This plate joins a delivery robot's cabinet to its base; 150 a year. Datum: wheel axle and centreline; x rearward, y right.

- Below: six M6 pillars at x = −175, 55, 145, y = ±96.
- Above: posts with M5 end threads at (−233, ±180), (238, ±180), (312, 0). A tub lies flat on the plate, with M4 screws at x = −170 and 130, y = ±60.
- Below: cover brackets with paired M4 threads, 12 apart along the edge, centred at (±184, ±190), (−278, ±70), (286, ±70), (135, −190). A socket takes M3 screws at (147, −174), (173, −174).
- Cables pass at (256, −118) and (264, 5), in bushes for 26 mm holes.
- It stays inside the cabinet's outline: half-width 235, end radii 330 about x = 8 (nose) and 0 (tail), corner radii 150 and 100.
- It carries 40 kg, at most 100 N per post.

Everything here meets a flat face, so a flat plate is enough: 5 mm aluminium 6061-T6, laser cut and then drilled.

The posts stand outside the pillars. The rear middle one overhangs most, 167 mm behind the last pair. With 100 N there and a strip about 100 mm wide at work, the stress is 100 × 167/(100 × 5²/6) = 40 MPa, far below yield.

The tub lies directly on the plate, so the six M6 pillar screws are countersunk from above. Their cones take about 3.5 of the 5 mm. The eighteen M4 bracket screws are countersunk from above too.

The posts are screwed from below through 5.5 mm clearance holes. Tub and socket screw into threads in the plate itself, which saves loose nuts in places no hand reaches later.

The outline keeps 1 mm inside the cabinet's, so the plate's edge never stands proud.

The model, in CadQuery:

```python
"""Adapter plate."""

import math
import cadquery as cq

SIDES = LEFT, RIGHT = (-1, 1)
CLEAR = {3: 3.4, 4: 4.5, 5: 5.5, 6: 6.6, 8: 9}  # ISO 273 clearance holes


def both(*points):
    """Each point on the left and on the right."""
    return [(x, s * y, *rest) for s in SIDES for x, y, *rest in points]


def corners(x, y, at=(0, 0)):
    return [(at[0] + i * x, at[1] + j * y) for j in SIDES for i in SIDES]


END_R, NOSE_BACK, HALF_W = 345, 8, 250  # the tail is an arc about the turning centre, the nose the same arc set back
NOSE_R, TAIL_R = 165, 115  # corner radii
KEEPER_SCREWS = both((-18, 6))
SIDE_KEEPER_Y = 208
HIGH_KEEPER_X = 184
HATCH_KEEPER_X = 135
END_KEEPER_Y = 70
NOSE_KEEPER_X = -296
TAIL_KEEPER_X = 304
BOLT_Y = 96
ADAPTER_T = 5
BAY_PILLARS = both(*[(x, BOLT_Y) for x in (-175, 55, 145)])
SERVICE_AT = (160, -174)
SERVICE_SCREWS = [(-13, 0), (13, 0)]
SERVICE_HOLES = [(SERVICE_AT[0] + x, SERVICE_AT[1]) for x, _ in SERVICE_SCREWS]
RISER_AT, LINK_AT = (256, -118), (264, 5)
CABLE_HOLE = 26
CABLE_HOLES = [RISER_AT, LINK_AT]
CAB_INSET = 15
SPINE_X = 312
POST_XS = (-233, 238)
POST_Y = 180
POSTS = both(*[(x, POST_Y) for x in POST_XS])
POST_SCREWS = [*POSTS, (SPINE_X, 0)]
LINER_SCREWS = corners(150, 60, (-20, 0))


def span(size, middle=0):
    return middle - size / 2, middle + size / 2


def keeper_holes(keepers):
    return [(x + a * i - b * j, y + a * j + b * i) for x, y, (i, j) in keepers for a, b in KEEPER_SCREWS]


HIGH_KEEPERS = [  # x, y, the way the keeper faces
    *[(x, s * SIDE_KEEPER_Y, (0, s)) for s in SIDES for x in span(2 * HIGH_KEEPER_X)],
    *[(x, y, (i, 0)) for x, i in ((NOSE_KEEPER_X, -1), (TAIL_KEEPER_X, 1)) for y in span(2 * END_KEEPER_Y)],
    (HATCH_KEEPER_X, -SIDE_KEEPER_Y, (0, -1)),
]


def plan(t, inset=0, back=NOSE_BACK):
    """A plate with the outline that base, cabinet and dome share."""
    r, w = END_R - inset, HALF_W - inset
    x = math.sqrt(r**2 - w**2)
    return (
        cq.Workplane("XY")
        .moveTo(back - x, -w)
        .lineTo(x, -w)
        .threePointArc((r, 0), (x, w))
        .lineTo(back - x, w)
        .threePointArc((back - r, 0), (back - x, -w))
        .close()
        .extrude(t)
        .edges("|Z").edges("<X").fillet(NOSE_R - inset)
        .edges("|Z").edges(">X").fillet(TAIL_R - inset)
    )


plate = (
    plan(ADAPTER_T, CAB_INSET + 1)
    .faces(">Z").workplane(origin=(0, 0, 0))
    .pushPoints(BAY_PILLARS).cskHole(CLEAR[6], 2.25 * 6, 90)  # ISO 10642
    .pushPoints(keeper_holes(HIGH_KEEPERS)).cskHole(CLEAR[4], 2.25 * 4, 90)
    .pushPoints(POST_SCREWS).hole(CLEAR[5])
    .pushPoints(LINER_SCREWS).hole(4)
    .pushPoints(SERVICE_HOLES).hole(3)
    .pushPoints(CABLE_HOLES).hole(CABLE_HOLE)
)

result = plate
```
